- Stands between a flat bar on a robot's turret and the round guard plate that carries the wire spool.
- Datum: the bar's upper end. The bar is 50 wide and runs 212 down from there; the post is welded to its outer face.
- The guard, 154 in radius, has its centre 202 above the datum and 35 to the rear. It is welded to the post's other side.
- The spool's M16 screw goes in through the guard's centre from behind; its head is 24 across.
- Load: 25 kg, centred 66 outside the guard's rear face; braked at 20 m/s² when the carriage hits its buffers.
- The welded holder is powder-coated hanging.
- 100 a year.

Bending comes from two sides here, and the offset spool adds twist, so a closed section is right: square tube of 50 with 3 walls, in S235, as wide as the bar. In a buffer stop 25 × 20 = 500 N act 202 above the bar, 101 N m, or 13 MPa; the hanging weight adds about 3.

The post is 270 long. It overlaps the bar by 100 for the welds, and ends 170 above it. That is 20 below the head of the spool's screw, so a key gets in, and 110 to 122 of the post still lie behind the guard.

Two 8 mm holes near the lower end take the hooks for coating.

CAD program (CadQuery, mm):

```python
"""Spool post. It lies along X about its middle: the upper end is at +X, the guard's side at -Z, and the bar's upper end at x = -35.
SPOOL_POST_YS are the heights of its two ends above the turret's underside; the bar's upper end is at 230 there."""

import cadquery as cq

SPOOL_POST = 50
SPOOL_POST_WALL = 3
SPOOL_POST_YS = (130, 400)


def box_tube(w, h, wall, length):
    """A length of hollow section along X, w wide and h high, with corners of twice its wall."""
    bore = cq.Workplane("XY").box(length, w - 2 * wall, h - 2 * wall).edges("|X").fillet(wall)
    return cq.Workplane("XY").box(length, w, h).edges("|X").fillet(2 * wall).cut(bore)


length = SPOOL_POST_YS[1] - SPOOL_POST_YS[0]
holes = (
    cq.Workplane("XY", origin=(14 - length / 2, 0, -SPOOL_POST / 2))
    .pushPoints([(0, y) for y in (-12, 12)])
    .circle(4)
    .extrude(SPOOL_POST_WALL + 1)
)
post = box_tube(SPOOL_POST, SPOOL_POST, SPOOL_POST_WALL, length).cut(holes)  # it hangs by these to be coated

result = post
```
